The post that carries a robot's arm has a round well, 39.4 mm across, through which the arm's screws and a cable plug are reached. The well opens in a flat, upright face 44 mm wide, whose top is a half circle about the well's centre. Below that centre the face ends on a level flange at 58 mm. Two M3 threads, 6.5 mm deep, lie 34 mm below the centre and 14 mm to either side. Heads of the flange's own screws begin 4.2 mm in front of the face, close to its foot, and must stay free. Close the well against rain and dirt with something that a mechanic can remove; 300 a year.

The face is flat and nothing presses on the closure, so a flat plate does. It is laser-cut from 5052-H32 and countersunk.

Dry, the joint would let rain creep in, since the screws hold the plate only at its foot. It is therefore set in a thin, unbroken bead of silicone sealant round the well. A mechanic takes out the screws, frees the plate with a thin blade and renews the bead when it goes back.

The plate follows the post's own outline, 44 mm wide with a 22 mm round top. It thus covers the 2.3 mm rim beside the well and leaves no ledge. Its lower edge stops 0.5 mm above the flange, so that it seats on the face and not on the flange.

Both screws are at the bottom, and the top edge is 56 mm away from them. The plate has to stay flat over that length by its own stiffness, hence 3.04 mm. The flange's screw heads are then still just over 1 mm clear.

That thickness also takes the countersinks, which are 1.7 mm deep for M3, and the outside is smooth.

CAD program (CadQuery, mm):

```python
"""Post cover. The origin lies on the well's axis, 17 mm inside the post from the face; z points up, and the plate's outside looks toward -y."""

import cadquery as cq

CLEAR = {2: 2.4, 2.5: 2.9, 3: 3.4, 4: 4.5, 5: 5.5, 6: 6.6, 8: 9.0}
SUNK_HEAD = 2.24  # times the thread
SHEET = 3.04
SHOULDER_Z = 364
TURRET_TOP = 300
TURRET_FACE = TURRET_TOP - 3  # the underside of the post's flange
POST_HALF, POST_FLANGE_T, COVER_HOLES = 22, 9, [(-14, -34), (14, -34)]

POST_BACK = -17
POST_FOOT = TURRET_FACE - SHOULDER_Z


def make_post_cover():
    foot = POST_FOOT + POST_FLANGE_T + 0.5
    outside = cq.Workplane("XZ", origin=(0, POST_BACK - SHEET, 0))
    return (
        cq.Workplane("XZ", origin=(0, POST_BACK, 0))
        .moveTo(-POST_HALF, foot)
        .lineTo(POST_HALF, foot)
        .lineTo(POST_HALF, 0)
        .threePointArc((0, POST_HALF), (-POST_HALF, 0))
        .close()
        .extrude(SHEET)
        .copyWorkplane(outside)
        .pushPoints(COVER_HOLES)
        .cskHole(CLEAR[3], SUNK_HEAD * 3, 90)
    )


result = make_post_cover()
```
